At the back of a toy buggy, the two sides of a tubular cage have to be tied together by something that looks like a rear bumper.

Datum: midway between the two upper sockets.
- The upper sockets face each other 25.4 mm apart. The lower pair is 24.6 apart, 7.6 mm lower and 2.2 further back.
- Each socket is a flat 3.2 mm face with a hole 1.3 across and 1.75 deep.
- One cage side is already in place; the second closes on from the side.
- The cage's own bars are about 2.2 mm thick and black.
- A child may lift the whole car by this piece: 380 g, 3.7 N.
- The joint is never opened again. Yearly need: 100,000.

I make a small ladder: two cross bars of 2.2 mm, to match the cage, joined by three uprights of 1.8 mm. The uprights stand 8 mm apart at the top and close to 6.4 mm at the foot, which gives the bumper its taper.

Each bar ends in a peg 1.2 mm across and 1.6 long. The pegs slide sideways into the 1.3 mm holes as the second cage side closes, and cement fixes them. The bars' shoulders meet the socket faces and set the cage's width.

If the upper bar alone took 3.7 N in its middle, it would see 3.7 × 25.4 / 4 = 23.5 N mm, or 22 MPa. ABS carries that, and the uprights share the load with the lower bar. All bars lie nearly in one plane, so a simple two-part injection mould, drawn along the car, forms the piece without slides.

The part in FreeCAD (millimetres):

```python
"""Tail hoop, drawn where it stands in the car: x forward, y left, z up.
The brief's datum, midway between the upper sockets, is at (-63.8, 0, 75.3)."""

import FreeCAD as App
import Part
from FreeCAD import Vector

PEG = 1.2
PEG_L = 1.6
BAR = 2.2
KNOT = {
    "tail": (-63.8, 14, 75.3),
    "tail foot": (-66, 13.6, 67.7),
}


def rod(a, b, d):
    way = Vector(*b) - Vector(*a)
    return Part.makeCylinder(d / 2, way.Length, Vector(*a), way)


def socket_face(knot):
    return KNOT[knot][1] - 1.3


def cross_bar(knot, d=BAR):
    """A bar between the cage sides, with a peg into each."""
    x, _, z = KNOT[knot]
    y = socket_face(knot)
    shank = y + PEG_L - 0.3
    bar = Part.makeCylinder(d / 2, 2 * y, Vector(x, -y, z), Vector(0, 1, 0))
    pegs = Part.makeCylinder(PEG / 2, 2 * shank, Vector(x, -shank, z), Vector(0, 1, 0))
    tips = [
        Part.makeCone(PEG / 2, PEG / 2 - 0.25, 0.3, Vector(x, side * shank, z), Vector(0, side, 0))
        for side in (-1, 1)
    ]
    return bar.multiFuse([pegs, *tips]).removeSplitter()


def ladder(top, foot, rungs):
    return [(1.8, (KNOT[top][0], y, KNOT[top][2]), (KNOT[foot][0], y * spread, KNOT[foot][2])) for y, spread in rungs]


TAIL_RUNS = ladder("tail", "tail foot", [(-8, 0.8), (0, 1), (8, 0.8)])

rods = [rod(a, b, d) for d, a, b in TAIL_RUNS]
hoop = cross_bar("tail").multiFuse([cross_bar("tail foot"), *rods]).removeSplitter()

result = hoop
Part.show(result)
```
